This is the face on which a small robot carries its tools. It sits on the last reducer and turns with it. The user swaps tools, so its threads see repeated use.

Datum: the reducer's output face, on its axis.
- Reducer side: 7 H7 recess; six M3 threads on a 13 mm circle; a 3 mm clocking pin, 8 long, at radius 13, half in each part.
- Tool side, to ISO 9409-1-31.5-4-M5: 40 h8 outside, 20 H7 recess, four M5 on a 31.5 circle, one 5 H7 pin hole. Tools have a pilot up to 4 high.
- Tool and load weigh 5 kg together.
- Peak drive torque is 18 Nm.
- The zero position must be visible from the side.
- 100 a year.

The standard fixes the front and the reducer fixes the back. What remains is how to join them in little length.

The reducer's screws can only go in from the front, through the 20 mm recess. I leave a 5 mm floor there for the M3 x 10 screws. Their heads take 3 mm and the tool's pilot 4, so a recess 9 deep keeps 2 mm between them. Floor and recess make the flange 14 mm thick.

The screw circle is small, so friction works hard: 18/(6 x 0.15 x 0.0065) = 3.1 kN per screw. That calls for class 12.9.

C45 suits threads that are used again and again. The round shape is turned, then drilled, tapped and reamed from both ends. A drilled dimple on the rim marks zero.

The two pin holes lie half a turn apart. At the same angle they would run into each other: with its point, the 5 mm drill goes 9.5 deep from the front and the 3 mm drill 6.4 from the back, and their cones would overlap by 0.25 mm. The reducer's output is turned to meet its pin; the six screws fit that way too.

CAD program (FreeCAD, mm):

```python
"""Tool flange."""

import FreeCAD as App
import Part
from FreeCAD import Vector
from math import cos, radians, sin, tan

SLIP = 0.03  # play of a pilot, taken off the shaft
FLANGE_D, FLANGE_T, FLANGE_RECESS, FLANGE_PCD, FLANGE_PIN = 40, 14, 20, 31.5, 5  # ISO 9409-1-31.5-4-M5
RECESS = 7  # pilot recess of the output flange
OUTPUT_SCREWS = (3, 6, 13)  # thread, count, circle
DOWEL = (3, 8, 13)  # diameter, length, radius
GRIP = 5  # what the output screws clamp
PITCH = {5: 0.8}
CLEARANCE = {3: 3.4}


def polar(r, angle):
    return Vector(r * cos(radians(angle)), r * sin(radians(angle)), 0)


def circle_of(count, pcd):
    return [polar(pcd / 2, 180 / count + k * 360 / count) for k in range(count)]


def drill(d, depth):
    """A drilled hole from the origin down along -z, with the cone of the drill's tip below its depth."""
    tip = d / 2 * tan(radians(31))
    hole = Part.makeCylinder(d / 2, depth, Vector(0, 0, -depth))
    return hole.fuse(Part.makeCone(0, d / 2, tip, Vector(0, 0, -depth - tip))).removeSplitter()


def tap(d, depth):
    """A tapped hole, cut to the thread's outside diameter, with its core hole running on below."""
    core = drill(d - PITCH[d], depth + 2 * PITCH[d])
    return core.fuse(Part.makeCylinder(d / 2, depth, Vector(0, 0, -depth))).removeSplitter()


def rims(shape, z, r=0):
    """The circular edges at height z that are wider than r."""
    return [e for e in shape.Edges
            if isinstance(e.Curve, Part.Circle) and abs(e.CenterOfMass.z - z) < 1e-4 and e.Curve.Radius > r]


def tool_flange_body():
    pilot = (RECESS - SLIP) / 2
    body = Part.makeCylinder(FLANGE_D / 2, FLANGE_T)
    body = body.cut(Part.makeCylinder(FLANGE_RECESS / 2, FLANGE_T, Vector(0, 0, GRIP)))
    body = body.fuse(Part.makeCylinder(pilot, 3, Vector(0, 0, -3))).removeSplitter()
    body = body.makeChamfer(0.5, rims(body, FLANGE_T))
    body = body.makeChamfer(0.3, rims(body, 0, pilot + 1))
    return body.makeChamfer(0.4, rims(body, -3))


def tool_flange_holes():
    top = Vector(0, 0, FLANGE_T)
    thread, count, pcd = OUTPUT_SCREWS
    holes = [Part.makeCylinder(CLEARANCE[thread] / 2, GRIP + 2, spot + Vector(0, 0, -1)) for spot in circle_of(count, pcd)]
    holes += [tap(5, 8).translated(top + spot) for spot in circle_of(4, FLANGE_PCD)]
    holes.append(drill(FLANGE_PIN, 7 + 1).translated(top + Vector(FLANGE_PCD / 2, 0, 0)))

    # opposite the tool's pin hole, which it would run into
    d, length, r = DOWEL
    dowel_hole = drill(d, length / 2 + 0.5 + 1).rotated(Vector(0, 0, 0), Vector(1, 0, 0), 180)
    holes.append(dowel_hole.translated(Vector(-r, 0, 0)))

    # A dimple, 1.5 deep; its cutter starts 1 mm outside the rim.
    zero_mark = drill(3, 1.5 + 1).rotated(Vector(0, 0, 0), Vector(1, 0, 0), -90)
    holes.append(zero_mark.translated(Vector(0, FLANGE_D / 2 + 1, FLANGE_T / 2)))
    return holes


result = tool_flange_body().cut(tool_flange_holes()).removeSplitter()
Part.show(result)
```
